A small brushless motor, 23 mm in diameter, has to be held on the end of a planetary gearbox in a model excavator's track drive, and this part joins the two; twenty are needed a year. On one side the motor offers two M2 threads, 3.5 mm deep, on a 12 mm circle, and on the other the gearbox ring has a round seat of 20.97 mm diameter and 2.5 mm depth. The motor's 6 mm pinion and three planets, whose centres circle at 6.3 mm radius with 3.9 mm tip radius, turn 0.15 mm beyond the seat's floor, and the motor's torque stays below 20 mN m.

With the planets sweeping 0.15 mm away, nothing may stand proud on the gear side. The part is therefore a plain disc with countersunk screws, as thick as its seat is deep: 2.5 mm. The heads sink about 1 mm and leave nearly 1.5 mm of metal beneath. M2 x 5 screws then reach 2.5 mm into the motor.

The disc is 21 mm across, 0.03 mm over its seat, so it presses in and needs no screws to the gearbox. The conical screw heads centre the motor on it. The torque is far too small to turn it.

The centre hole is 6.5 mm. The pinion can pass through it, so the motor comes off with its pinion on. About 0.5 mm of land remains between this hole and each countersink. Free-cutting brass bar is turned, drilled and parted off, and the screw holes follow in a jig.

The model, in build123d:

```python
"""Motor plate."""

import math
from build123d import *

CLEAR = {1.6: 1.8, 2: 2.4, 2.5: 2.9, 3: 3.4, 4: 4.5}  # ISO 273 medium
SUNK = 2.24  # ISO 10642 head, in diameters
STAGE_MODULE = 0.3
STAGE_SUN = 18
MOTOR_PLATE, MOTOR_PLATE_T = 21, 2.5
TRAVEL_CIRCLE = 12
UP = (0, 0, 1)
DOWN = (0, 0, -1)
AHEAD = (1, 0, 0)
FROM_FACE = (Align.CENTER, Align.CENTER, Align.MIN)


def polar(r, angle, centre=(0, 0)):
    return (centre[0] + r * math.cos(math.radians(angle)), centre[1] + r * math.sin(math.radians(angle)))


def aim(at, way, x=None):
    """A place whose z points this way."""
    return Location(Plane(at, x_dir=x or (AHEAD if abs(way[0]) < 1e-6 else UP), z_dir=way))


def drill(d, depth, way, *points):
    with Locations(*[aim(p, way) for p in points]):
        Cylinder(d / 2, depth, align=FROM_FACE, mode=Mode.SUBTRACT)


def countersink(d, depth, way, *points):
    drill(CLEAR[d], depth, way, *points)
    with Locations(*[aim(p, way) for p in points]):
        Cone(SUNK * d / 2, 0, SUNK * d / 2, align=FROM_FACE, mode=Mode.SUBTRACT)


def circle_of(d, count, start=0, z=None):
    return [polar(d / 2, start + 360 * k / count) + (() if z is None else (z,)) for k in range(count)]


with BuildPart() as plate:
    Cylinder(MOTOR_PLATE / 2, MOTOR_PLATE_T, align=FROM_FACE)
    drill(STAGE_MODULE * (STAGE_SUN + 2) + 0.5, MOTOR_PLATE_T, UP, (0, 0, 0))
    countersink(2, MOTOR_PLATE_T, DOWN, *circle_of(TRAVEL_CIRCLE, 2, 90, MOTOR_PLATE_T))

result = plate.part
```
